A NEMA 23 motor drives a linear axis through a short toothed belt. This is the pulley on the motor's shaft. Distances are from the motor's mounting face.

- Shaft: plain round, 9.525 mm, ends at 31.75 mm.
- Belt: 3GT, 15 mm wide, middle at 15.7 mm. The other pulley has 28 teeth and flanges, and must turn 1.75 times slower.
- Torque 1.6 N m, both directions, often reversed.
- Fitting: the belt already hangs in the housing, and the pulley goes in from the shaft's end.
- Tightening: a key comes in from the side through a 6.4 mm hole, at 27.7 mm, 9 mm off the shaft's axis.
- Room: 15.5 mm round the axis up to 9.5 mm from the motor's face, then 20 mm round it up to 35 mm.
- 300 a year.

28 / 1.75 gives 16 teeth. Their root leaves 1.4 mm of metal round the 9.525 mm bore, too little for a set screw, so the grip has to come from a hub beside the teeth.

I turn the pulley from 3GT bar in 6061-T6. The toothed part is 16 mm wide. It has no flanges, because it must slide endways into a belt that already hangs there; the other pulley guides the belt.

The hub is 12 mm across and 8 long, and is slit 1 mm wide and 9.5 deep. A bought clamp collar, 12 × 25 × 8 mm, closes it on the plain shaft. With friction of 0.15, 1.6 N m needs about 360 N in the collar's screw, and an M3 gives well over 1 kN. Clamping also leaves no play when the motor reverses.

The hub ends at 31.7 mm, so the whole pulley sits on the shaft and the collar's screw faces the key hole.

The model, in FreeCAD:

```python
"""Motor pulley. It has no flanges, so that it slides into the belt; a collar clamps its slit hub on the motor's round shaft.

z = 0 is the middle of the teeth, 15.7 from the motor's face; z runs along the shaft, away from the motor.
"""

import math
import FreeCAD as App
import Part
from FreeCAD import Vector

SIDE = 46  # length of the slitting cut, well past the rim
EDGE = 0.3  # chamfer on the hub's end and the bore
# GT3 belt
PITCH, CORD = 3, 0.38
GROOVE_W, GROOVE_H, GROOVE_FLANK, GROOVE_R = 2.1, 1.14, 15, 0.7
TEETH, WIDTH = 16, 16
PITCH_R = TEETH * PITCH / 2 / math.pi
PULLEY_OD = round(2 * (PITCH_R - CORD), 2)
MOTOR_SHAFT = 9.525
MOTOR_HUB_D, MOTOR_HUB_L, SLIT_W, SLIT_L = 12, 8, 1, 9.5  # the hub ends flush with the motor's shaft
ORIGIN, Z = Vector(0, 0, 0), Vector(0, 0, 1)


def groove_face(past, z):
    """One groove, with its flanks drawn on past the rim."""
    flank = math.radians(GROOVE_FLANK)
    rim, root, slope = math.sqrt(PULLEY_OD ** 2 - GROOVE_W ** 2) / 2, PULLEY_OD / 2 - GROOVE_H, math.tan(flank)
    corner = GROOVE_W / 2 - slope * (rim - root)
    # centre of the root's fillet, and the direction to the middle of its arc
    x, y = corner - GROOVE_R * math.tan((math.pi / 2 - flank) / 2), root + GROOVE_R
    middle = (math.pi / 2 + flank) / 2
    right = [
        Vector(x, root, z),
        Vector(x + GROOVE_R * math.cos(middle), y - GROOVE_R * math.sin(middle), z),
        Vector(x + GROOVE_R * math.cos(flank), y - GROOVE_R * math.sin(flank), z),
        Vector(GROOVE_W / 2 + slope * past, rim + past, z),
    ]
    left = [Vector(-p.x, p.y, p.z) for p in right]
    edges = [
        Part.LineSegment(left[0], right[0]).toShape(),
        Part.Arc(right[0], right[1], right[2]).toShape(),
        Part.LineSegment(right[2], right[3]).toShape(),
        Part.LineSegment(right[3], left[3]).toShape(),
        Part.LineSegment(left[3], left[2]).toShape(),
        Part.Arc(left[2], left[1], left[0]).toShape(),
    ]
    return Part.Face(Part.Wire(edges))


def toothed_rim():
    low = -WIDTH / 2
    groove = groove_face(0.5, low).extrude(Vector(0, 0, WIDTH))
    grooves = []
    for i in range(TEETH):
        cutter = groove.copy()
        cutter.rotate(ORIGIN, Z, i * 360 / TEETH)
        grooves.append(cutter)
    return Part.makeCylinder(PULLEY_OD / 2, WIDTH, Vector(0, 0, low)).cut(grooves)


def through_bore(d, low, high):
    """The cutter for a bore with both its ends chamfered."""
    r = d / 2
    bore = Part.makeCylinder(r, high - low - 2 * EDGE, Vector(0, 0, low + EDGE))
    return bore.multiFuse([
        Part.makeCone(r + EDGE, r, EDGE, Vector(0, 0, low)),
        Part.makeCone(r, r + EDGE, EDGE, Vector(0, 0, high - EDGE)),
    ])


high = WIDTH / 2 + MOTOR_HUB_L
hub = Part.makeCylinder(MOTOR_HUB_D / 2, high - EDGE).fuse(
    Part.makeCone(MOTOR_HUB_D / 2, MOTOR_HUB_D / 2 - EDGE, EDGE, Vector(0, 0, high - EDGE))
)
bore = through_bore(MOTOR_SHAFT, -WIDTH / 2, high)
# the seams of the round faces go into the slit
hub.rotate(ORIGIN, Z, 90)
bore.rotate(ORIGIN, Z, 90)
slit = Part.makeBox(SLIT_W, SIDE, SLIT_L, Vector(-SLIT_W / 2, -SIDE / 2, high - SLIT_L))

pulley = toothed_rim().fuse(hub).removeSplitter()
pulley = pulley.cut(bore).cut(slit)

result = pulley
Part.show(result)
```
